The shaft of a submersible drainage pump joins a hydraulic motor's coupling to an overhung impeller. It turns at 1,400 rpm with up to 195 N m.

Distances run upward from the lower face of the lower bearing.
- Lower bearing: 40 mm bore, 0 to 15.
- Upper bearings: a pair, 40 mm bore, 222 to 258, held by an M40 × 1.5 nut 9 mm thick on top.
- Shaft seal above them: 35 mm bore, 274 to 284.
- Coupling hub: 35 mm bore, keyed 10 × 8, 320 to 365.
- Mechanical seal's sleeve: 40 mm bore, -96 to 0.
- Shim: 30 mm bore, 2 mm thick, below the sleeve.
- Impeller hub: 30 mm bore, keyed 8 × 7, -190 to -98, held from below by a screw and washer.
- The impeller must clamp the shim, sleeve and lower bearing's inner ring.
- Dirty water at the lower end; 60 a year.

The diameters step down both ways from the middle, so every part goes on from its own end. The shaft is 552 mm long, made from 48 mm bright bar in 420 stainless. The bar stays untouched between the bearings and forms a shoulder for each. Both ends are turned, and the 40 mm journals are ground between centres.

The bearing seats are ground to 40 k5 (40.002 to 40.013 mm). If the lower journal had that size all the way from -95 to 15, the seal's 40 mm sleeve could jam on it, and the lower bearing would have to be forced along 95 mm. So it is 40 f6 (39.959 to 39.975 mm) from -95 to 1. The bearing's bore may be as small as 39.988 mm, and it still slides up to its seat. A plain M12 hole would give the foot no centre to grind on, so it has a 60° countersink, 16 mm across at the mouth, which leaves 21 mm of full thread.

Below, the 40 mm journal stops at -95, 1 mm short of the sleeve's end. The impeller's M12 screw therefore always clamps the shim, sleeve and bearing ring, and never the shaft's own step. The foot also ends 3 mm inside the hub, so the washer presses on the impeller.

The 30 mm end is the weakest. Taken as a plain 26 mm bar to allow for the 4 mm keyway, it sees 195,000 / 3,450 = 57 MPa in torsion. The lower key is 63 mm long and presses on the hub with about 79 MPa. A groove 3 mm wide ends the nut's thread.

The model, in CadQuery:

```python
"""Pump shaft. z runs up the shaft, and the lower face of the lower bearing, the brief's zero, lies at z = 56."""

import cadquery as cq

NECK_W = 305
SHAFT_D = 48
IMPELLER_BORE = 30
IMPELLER_HUB_W = (-134, -42)
IMPELLER_SHIM_T = 2
SEAL_SLEEVE_W = IMPELLER_HUB_W[1] + IMPELLER_SHIM_T
SHOULDER_W = SEAL_SLEEVE_W + 1  # the shaft's shoulder stands back, so that the impeller always clamps the seal's sleeve and the lower bearing
COLUMN_W = 45
COLUMN_FLANGE_T = 15
GLAND_SPIGOT = 10
JOURNAL = 40
TOP_W = 18
LOW_W = 15
LOW_FLOAT = 1
LANTERN_W = NECK_W + COLUMN_FLANGE_T
TOP_BEARING_W, LOW_BEARING_W = LANTERN_W - 6 - 2 * TOP_W, COLUMN_W + GLAND_SPIGOT + LOW_FLOAT
PUMP_SHAFT = 35
SHAFT_TOP_W = 421
KEY_W = 10
KEY_IN = 5
TOP_KEY, LOW_KEY = (398, 40), (-88, 63)  # middle and length
TIGHT, LOOSE = 0.008, 0.033  # over size on a bearing's seat (40 k5), and under size where the seal's sleeve sits and the lower bearing slides (40 f6)
SLIP, RELIEF = 0.04, 3  # under size in a keyed sleeve, and the groove that ends a fine thread


def half_section(*corners):
    """A sketch to revolve about z, through corners (diameter, z), or (diameter, z, chamfer)."""
    places = [cq.Vector(c[0] / 2, c[1]) for c in corners]
    points = []
    for i, c in enumerate(corners):
        if len(c) == 3:
            for neighbour in (places[i - 1], places[(i + 1) % len(places)]):
                p = places[i] + (neighbour - places[i]).normalized() * c[2]
                points.append((p.x, p.y))
        else:
            points.append((places[i].x, places[i].y))
    return cq.Workplane("XZ").polyline(points).close()


def tapped(w, d, depth, pitch):
    """What a blind tapped hole up from z = w takes away, with so much full thread; it is drilled three pitches deeper."""
    start = cq.Workplane("XY", origin=(0, 0, w))
    drill = start.circle(round(d - pitch + 0.01, 1) / 2).extrude(depth + 3 * pitch)
    return drill.union(start.circle(d / 2).extrude(depth))


LOW_KEY_W = 8
LOW_KEY_IN = 4
SHAFT_FOOT_W = IMPELLER_HUB_W[0] + 3
SHAFT_TAP = (12, 26, 1.75)  # thread, depth, pitch
FOOT_CENTRE = (16, 13.86)  # a 60 degree countersink to grind on: its mouth, and the depth of its point, which lies in the tapped hole
SHAFT_THREAD_W = (TOP_BEARING_W + 2 * TOP_W + 1, TOP_BEARING_W + 2 * TOP_W + 12)
KEYWAYS = [(*TOP_KEY, KEY_W, PUMP_SHAFT / 2 - KEY_IN), (*LOW_KEY, LOW_KEY_W, IMPELLER_BORE / 2 - LOW_KEY_IN)]  # middle, length, width, floor


def make_pump_shaft():
    foot, top, low = IMPELLER_BORE - 0.03, PUMP_SHAFT - SLIP, LOW_BEARING_W + LOW_W
    journal, end = JOURNAL + TIGHT, SHAFT_THREAD_W[0]
    sliding, seat = JOURNAL - LOOSE, LOW_BEARING_W + 1  # the lower bearing's seat begins 1 mm inside its ring
    shaft = half_section(
        (0, SHAFT_FOOT_W + FOOT_CENTRE[1]), (FOOT_CENTRE[0], SHAFT_FOOT_W), (foot, SHAFT_FOOT_W, 1), (foot, SHOULDER_W), (sliding, SHOULDER_W, 1.5),
        (sliding, seat), (journal, seat), (journal, low), (SHAFT_D, low), (SHAFT_D, TOP_BEARING_W),
        (journal, TOP_BEARING_W), (journal, end - RELIEF), (JOURNAL - 2.4, end - RELIEF), (JOURNAL - 2.4, end), (JOURNAL, end),
        (JOURNAL, SHAFT_THREAD_W[1], 1.2), (top, SHAFT_THREAD_W[1]), (top, SHAFT_TOP_W, 1.5), (4.6, SHAFT_TOP_W), (0, SHAFT_TOP_W - 4),
    ).revolve(360, (0, 0), (0, 1))
    for w, long, wide, floor in KEYWAYS:
        shaft = shaft.cut(cq.Workplane("YZ", origin=(floor, 0, w)).slot2D(long, wide, 90).extrude(10))
    return shaft.cut(tapped(SHAFT_FOOT_W, *SHAFT_TAP))


result = make_pump_shaft()
```
